This part joins the housing of an upright lifting axis to the level top of a gantry carriage, while the axis's beam slides up and down through it; we need 300 a year. Measured from the beam's centreline (u) and the housing's middle (v), the carriage has M8 threads at u = -260, -180 and -100, v = ±20, 8 mm dowels at u = -260 and -100, v = 0, and ends at u = -60; on the other side stand two 10 mm plate edges at v = ±50 with M4 threads every 50 mm from u = 25 to -225, two 12 mm walls at u = ±56 with M5 threads at v = ±22.5, and 5 mm dowels 4.5 mm proud at u = 0 and -200, v = -50. The moving section fills u = ±39, v = -41 to 37, a 12 mm grease nozzle must pass at u = ±45, v = -13, and a 20 mm buffer may strike from below at u = 0, v = -52 with about 7 kN.

The plate has to lie flat on the carriage and leave the beam a clear way through. The ribs behind it give the stiffness, so 10 mm of 6061-T6 is enough: 332 x 110 mm, milled from both sides and anodised.

A 98 x 86 mm window leaves 3 mm under the moving section, 5 mm above it and 10 mm at each side. Two 14 mm scallops let the grease nozzle past. The bar below the window is 11 mm wide, and the buffer strikes it where the housing's plate edge backs it up.

The M4 and M5 heads are sunk from the carriage side, so nothing stands proud of that face. The M8 counterbores are on the other side and only 5 mm deep, which keeps 5 mm of metal under each head. One 5 mm dowel enters a round hole and the other a slot 7 mm long, so the spacing of the two can vary without binding.

The part in CadQuery (millimetres):

```python
"""Mounting plate. The face for the gantry's carriage lies on z = 0; x runs across the beam."""

from math import radians, tan
import cadquery as cq

CLEARANCE = {3: 3.4, 4: 4.5, 5: 5.5, 6: 6.6, 8: 9}
COUNTERBORE = {4: (7.5, 4.5), 5: (9.5, 5.5), 6: (11, 8), 8: (14, 5)}
DRILL_POINT = 118
REAM_RUN_OUT = 0.5
REAM_STOCK = 0.2
EDGE = 0.5  # chamfer on the plates' edges
LEAD_IN = 0.5
AXIS_Z = 60
BEAM_W = 50
RAIL_SEAT = 1
NIPPLE_Z = 21
NOZZLE_WAY = 14  # room in walls and mounting plate for a grease nozzle of up to 12
RAIL_Y = BEAM_W / 2 - RAIL_SEAT
BOX_W = 124
BOX_H = 110
BOX_Z = 18
PLATE_T = 10
WALL_T = 12
PLATE_SCREW = (5, 16)
PLATE_HOLE = 5.8  # ISO 273 coarse: one of the housing's two walls takes its place from the beam's guides
WALL_DOWEL = (5, 12)  # across, long; two stand in the edge of the housing's plate at v = -50
PLATE_DOWEL_DEEP = 5
DOWEL_SLOT = 7  # overall length; lets the spacing of the two 5 mm dowels vary
MOUTH_SPAN = 45
WALL_Y = (BOX_W - WALL_T) / 2
WALL_Z = BOX_Z + BOX_H / 2
GUIDE_V = AXIS_Z - WALL_Z  # the rail from the wall's middle
MOUNT_Y = -270
MOUNT_BOLT = 8
MOUNT_BOLT_YS = (-260, -180, -100)
MOUNT_BOLT_SPAN = 40
MOUNT_DOWEL = 8
MOUNT_SCREW = (4, 16)
MOUNT_SCREW_YS = [25 - 50 * i for i in range(6)]
MOUNT_PIN_YS = (0, -200)  # two dowels in the bottom plate's edge locate it, in a hole and a slot
WINDOW = (98, 86)
WINDOW_V = -1
WINDOW_R = 8


def corners(length, width, x=0, y=0):
    return [(x + i * length / 2, y + j * width / 2) for i, j in ((-1, -1), (1, -1), (1, 1), (-1, 1))]


MOUNT_BOLTS = [(y, side * MOUNT_BOLT_SPAN / 2) for y in MOUNT_BOLT_YS for side in (-1, 1)]
MOUNT_DOWELS = [(MOUNT_BOLT_YS[0], 0), (MOUNT_BOLT_YS[-1], 0)]
MOUNT_SCREWS = [(y, side * (BOX_H - PLATE_T) / 2) for side in (-1, 1) for y in MOUNT_SCREW_YS[::side]]
MOUNT_PINS = [(y, (PLATE_T - BOX_H) / 2) for y in MOUNT_PIN_YS]
NIPPLES = [(side * (RAIL_Y + NIPPLE_Z), GUIDE_V) for side in (-1, 1)]
MOUNT_WALL_SCREWS = corners(2 * WALL_Y, MOUTH_SPAN)


def point_length(d):
    return d / 2 / tan(radians(DRILL_POINT / 2))


def turned(outline):
    """A solid of revolution about z, from (radius, height) corners."""
    return cq.Workplane("XZ").polyline(outline).close().revolve(360, (0, 0, 0), (0, 1, 0))


def blind_hole(d, deep, drill, drilled, lead_in=0):
    mouth = [(d / 2 + lead_in, 0), (d / 2, -lead_in)] if lead_in else [(d / 2, 0)]
    return turned([(0, 0), *mouth, (d / 2, -deep), (drill / 2, -deep), (drill / 2, -drilled), (0, -drilled - point_length(drill))])


def dowel_hole(d, deep):
    return blind_hole(d, deep, d - REAM_STOCK, deep + REAM_RUN_OUT, LEAD_IN)


def fitted_bore(d, deep):
    """A through bore with a lead-in at each mouth."""
    r = d / 2
    return turned([(0, 0), (r + LEAD_IN, 0), (r, -LEAD_IN), (r, LEAD_IN - deep), (r + LEAD_IN, -deep), (0, -deep)])


def counterbored(d, hole=None):
    """Hole diameter, counterbore diameter and counterbore depth."""
    return (hole or CLEARANCE[d], *COUNTERBORE[d])


opening = (
    cq.Workplane("XY", origin=(0, WINDOW_V, 0))
    .rect(*WINDOW)
    .extrude(PLATE_T)
    .edges("|Z")
    .fillet(WINDOW_R)
    .union(cq.Workplane("XY").pushPoints(NIPPLES).circle(NOZZLE_WAY / 2).extrude(PLATE_T))
)

plate = (
    cq.Workplane("XY", origin=(MOUNT_Y, 0, 0))
    .box(BOX_W / 2 - MOUNT_Y, BOX_H, PLATE_T, centered=(False, True, False))
    .cut(opening)
    .faces("<Z or >Z")
    .edges()
    .chamfer(EDGE)
)

plate = (
    plate.faces(">Z")
    .workplane(origin=(0, 0, 0))
    .pushPoints(MOUNT_BOLTS)
    .cboreHole(*counterbored(MOUNT_BOLT))
)
for x, y in MOUNT_DOWELS:
    plate = plate.cut(fitted_bore(MOUNT_DOWEL, PLATE_T).translate((x, y, PLATE_T)))

hole_at, slot_at = MOUNT_PINS
plate = plate.cut(dowel_hole(WALL_DOWEL[0], PLATE_DOWEL_DEEP).translate((*hole_at, PLATE_T)))

slot_x, slot_y = slot_at
slot_mouth = cq.selectors.BoxSelector(
    (slot_x - DOWEL_SLOT, slot_y - WALL_DOWEL[0], PLATE_T - LEAD_IN),
    (slot_x + DOWEL_SLOT, slot_y + WALL_DOWEL[0], PLATE_T + LEAD_IN),
)
plate = (
    plate.faces(">Z")
    .workplane(origin=(0, 0, 0))
    .pushPoints([slot_at])
    .slot2D(DOWEL_SLOT, WALL_DOWEL[0])
    .cutBlind(-PLATE_DOWEL_DEEP)
    .edges(slot_mouth)
    .chamfer(LEAD_IN)
)

plate = (
    plate.faces("<Z")
    .workplane(origin=(0, 0, 0))
    .pushPoints(MOUNT_SCREWS)
    .cboreHole(*counterbored(MOUNT_SCREW[0]))
    .faces("<Z")
    .workplane(origin=(0, 0, 0))
    .pushPoints(MOUNT_WALL_SCREWS)
    .cboreHole(*counterbored(PLATE_SCREW[0], PLATE_HOLE))
)

result = plate
```
